A robot's water cannon stands on a deck of 3 mm steel sheet, which is too thin to hold it. This part stiffens the deck from below. Positions are from the cannon's vertical axis.

- The cannon's foot, 202 wide, 132 long and 6.35 thick, is held by four M12 × 25 bolts with 2.5 mm washers at ±81 across and ±45 along. They are tightened from above, with no access below.
- Recoil: up to 460 N m on the foot, straight back or up to 45° to either side.
- Lamp leads pass down through the deck at ±244 across, 45 forward, in grommets 20 mm across.
- Room: 620 mm between the deck's side walls, 20 mm below the sheet. Lamp screws hang under the sheet from ±285 across outward, and two cable grommets, 46 mm across, sit at ±120 across, 94 aft.
- Damp; 30 a year.

The deck sheet alone would fail. With the jet at 45°, half of 460 × 0.71 N m goes to each side: 163 N m. In a strip of 3 mm sheet as wide as the foot is long, that is about 800 MPa. A 12.7 mm plate brings it to about 55 MPa at the bolt holes. With the jet straight ahead it twists instead, at about 34 MPa.

So the beam is one flat S235 plate, 550 × 134 mm, laser-cut and welded under the deck. It is just wider than the foot is long, and spreads the load outward, towards the deck's side walls.

The M12 threads are cut in the plate, since no one can hold a nut. After washer, foot and deck, 13.1 mm of bolt remains, which fills the full 12.7 mm. Two M6 threads near the ends draw it up against the sheet. Holes of 23 mm clear the lamp grommets.

The model, in CadQuery:

```python
"""Deck beam. The cannon's axis stands at y = PAN_Y, forward is -y, and z = 0 is the beam's underside."""

import cadquery as cq

T13 = 12.7
SIDES = (-1, 1)  # right, left


def both(*points):
    """The points and their twins across x = 0; the right side comes first."""
    return [(s * p[0], *p[1:]) for s in SIDES for p in points]


def grid(a, b, centre=(0, 0)):
    return [(centre[0] + i * a / 2, centre[1] + j * b / 2) for i in SIDES for j in SIDES]


BEAM_BOLTS = both((222, -177))
PAN_Y = -154
PEDESTAL_BOLTS = grid(162, 90, (0, PAN_Y))
DECK_BEAM = (550, 134)
WORK_X = 294
WORK_Y = -177
LEAD_HOLE = 18
DECK_LEADS = both((WORK_X - 50, WORK_Y - 22))

length, width = DECK_BEAM

result = (
    cq.Workplane("XY", origin=(0, PAN_Y, 0))
    .rect(length, width)
    .extrude(T13)
    .edges("|Z")
    .fillet(10)
    .faces(">Z")
    .workplane(origin=(0, 0, 0))
    .pushPoints(PEDESTAL_BOLTS)
    .hole(12)
    .pushPoints(DECK_LEADS)
    .hole(LEAD_HOLE + 5)
    .pushPoints(BEAM_BOLTS)
    .hole(6)
)
```
